- A cover over the encoder at the very end of a servo motor; it also carries the signal socket. It must come off alone, with a hex key.
- Datum: its joint with the turret below, and the shaft axis.
- Turret: 82 outside, bore 72 and at least 10 deep; three M4 threads at radius 46, at 0°, 130° and 230°.
- Encoder: 50 diameter, reaches 12 past the joint, its plugs 16. Two screw heads of its torque arm stand in the turret's bore, with their tops 9 below the joint.
- Its 3.5 cable needs a loop 26 across, laid parallel to the joint and about 42 past it, so that the cup can be drawn off.
- Socket: M20 x 1.5 stub 6.5 long, hexagon 24; points outward at 86°, 38 past the joint.
- IP65; knocks from passing baggage; up to 115 °C.
- 1,500 a year.

A plain thin-walled cup with one boss casts well in a gravity die, and A356 stands knocks and heat that would trouble many plastics. The wall is 4, with draft inside and out.

At 68 across it is about 60 inside, which clears the encoder by 5 a side. It is 58 long, so the inside ends 54 past the joint, above the cable's loop.

A spigot, 71.92 in the 72 bore and 8 long, centres the cup and carries an O-ring, so the joint seals without a gasket. The flange is 5 thick, with a lobe for each screw. As the screws are unevenly spaced, the cup fits one way only, and the socket always points the same way.

The round wall is too thin for the socket's thread. A pad, milled flat at radius 39, gives its hexagon a seat and about 9 of thread for the 6.5 stub.

The part in CadQuery (millimetres):

```python
"""Encoder cup. z = 0 is its joint with the turret, and z runs away from the motor; the brief's 0 degrees lies 49 degrees from +x toward +y."""

import math
import cadquery as cq

DRAFT = 1
POCKET_DRAFT = 2
BLEND = 1.6  # inside corners of the die castings
ALLOY_STOCK = 1.5
LEAD_IN = 0.6
SPIGOT_PLAY = 0.08
CLEARANCE = {3: 3.4, 4: 4.5, 5: 5.5, 6: 6.6}
SPIGOT_L = 8
ORING_DEPTH = 2
ORING_SLOT = 3.4
ORING_FROM = 2
LEVER_ANGLE = 49  # where the brief's 0 degrees lies, with the first screw
COVER_FILLET = 3
TURRET_D = 82
TURRET_BORE = 72
CUP_D, CUP_L, CUP_WALL, CUP_FLANGE_T = 68, 58, 4, 5
CUP_SCREW_R = 46
CUP_SCREW_ANGLES = (0, 130, 230)
CUP_LOBE = 5
SIGNAL_ANGLE, SIGNAL_Z, SIGNAL_PAD_R, SIGNAL_PAD_W, SIGNAL_THREAD, SIGNAL_DEPTH = 135, 38, 39, 28, 20, 14


def tan(degrees):
    return math.tan(math.radians(degrees))


def polar(r, degrees):
    return r * math.cos(math.radians(degrees)), r * math.sin(math.radians(degrees))


def turned(points):
    """A solid of revolution about z, by the (radius, z) corners of half its section."""
    return cq.Workplane("XZ").polyline(points).close().revolve(360, (0, 0, 0), (0, 1, 0))


def spigot(face, way, bore):
    """(radius, z) corners of a spigot with its O-ring groove, from the joint face outward."""
    r, floor = (bore - SPIGOT_PLAY) / 2, bore / 2 - ORING_DEPTH
    steps = [(r, 0), (r, ORING_FROM), (floor, ORING_FROM), (floor, ORING_FROM + ORING_SLOT), (r, ORING_FROM + ORING_SLOT), (r, SPIGOT_L - LEAD_IN),
             (r - LEAD_IN, SPIGOT_L)]
    return [(radius, face + way * z) for radius, z in steps]


CUP_SCREWS = [polar(CUP_SCREW_R, LEVER_ANGLE + angle) for angle in CUP_SCREW_ANGLES]
SIGNAL_PLANE = cq.Plane(origin=(*polar(SIGNAL_PAD_R, SIGNAL_ANGLE), SIGNAL_Z), xDir=(*polar(1, SIGNAL_ANGLE - 90), 0), normal=(*polar(1, SIGNAL_ANGLE), 0))


def cup_flange(z):
    """The outline of the joint between turret and cup, with a lobe for each screw."""
    r = TURRET_D / 2
    lean = math.degrees(math.asin((CUP_LOBE + COVER_FILLET) / (r + COVER_FILLET)))  # from a lobe's axis to the centre of its fillet
    root = (r + COVER_FILLET) * math.cos(math.radians(lean))  # where the fillet meets the lobe's flank
    dx, dy = polar(COVER_FILLET, 225 + lean / 2)
    mid_x, mid_y = root + dx, CUP_LOBE + COVER_FILLET + dy

    flange = cq.Workplane("XY", origin=(0, 0, z)).moveTo(*polar(r, LEVER_ANGLE + CUP_SCREW_ANGLES[0] - lean))
    for angle, following in zip(CUP_SCREW_ANGLES, (*CUP_SCREW_ANGLES[1:], CUP_SCREW_ANGLES[0] + 360)):
        a, b = LEVER_ANGLE + angle, LEVER_ANGLE + following
        cos, sin = polar(1, a)

        def at(x, y):
            return x * cos - y * sin, x * sin + y * cos

        flange = (
            flange.threePointArc(at(mid_x, -mid_y), at(root, -CUP_LOBE))
            .lineTo(*at(CUP_SCREW_R, -CUP_LOBE))
            .threePointArc(at(CUP_SCREW_R + CUP_LOBE, 0), at(CUP_SCREW_R, CUP_LOBE))
            .lineTo(*at(root, CUP_LOBE))
            .threePointArc(at(mid_x, mid_y), polar(r, a + lean))
            .threePointArc(polar(r, (a + b) / 2), polar(r, b - lean))
        )
    return flange.close()


def cup_casting():
    """Gravity die casting, parted at the underside of its flange."""
    s, cup, mouth, shrink = ALLOY_STOCK, CUP_D / 2, -SPIGOT_L - ALLOY_STOCK, CUP_L * tan(DRAFT + 0.5) / 2
    rough_spigot = [(0, mouth), (TURRET_BORE / 2 + s - 0.3, mouth), (TURRET_BORE / 2 + s, -s), (cup, -s)]
    dome = [(cup, CUP_FLANGE_T), (cup + shrink + BLEND, CUP_FLANGE_T), (cup + shrink, CUP_FLANGE_T + BLEND), (cup - shrink, CUP_L), (0, CUP_L)]
    body = turned(rough_spigot + dome).faces(">Z").edges().fillet(COVER_FILLET + 2)
    flange = cup_flange(-s).extrude(CUP_FLANGE_T + s, taper=POCKET_DRAFT)
    # pad for the signal socket
    pad = (
        cq.Workplane(cq.Plane(origin=(*polar(SIGNAL_PAD_R + s + 0.2 - 7, SIGNAL_ANGLE), -s), xDir=(*polar(1, SIGNAL_ANGLE), 0), normal=(0, 0, 1)))
        .placeSketch(cq.Sketch().rect(14, SIGNAL_PAD_W + 2).vertices().fillet(2).reset())
        .extrude(CUP_L - 5 + s, taper=DRAFT)
    )
    cavity = (
        turned([(0, mouth), (cup - CUP_WALL + shrink, mouth), (cup - CUP_WALL - shrink, CUP_L - CUP_WALL), (0, CUP_L - CUP_WALL)])
        .faces(">Z").edges().fillet(COVER_FILLET)
    )
    return body.union(flange).union(pad).cut(cavity)


machined = turned([(0, -SPIGOT_L), *spigot(0, -1, TURRET_BORE)[::-1], (TURRET_D, 0), (TURRET_D, CUP_L + 1), (0, CUP_L + 1)])
screw_holes = cq.Workplane("XY").pushPoints(CUP_SCREWS).circle(CLEARANCE[4] / 2).extrude(CUP_FLANGE_T)
signal_face = cq.Workplane(SIGNAL_PLANE).rect(2 * SIGNAL_PAD_W, 2 * (CUP_L - SIGNAL_Z)).extrude(5)
signal_hole = cq.Workplane(SIGNAL_PLANE).circle(SIGNAL_THREAD / 2).extrude(-SIGNAL_DEPTH)

result = cup_casting().intersect(machined).cut(screw_holes).cut(signal_face).cut(signal_hole)
```
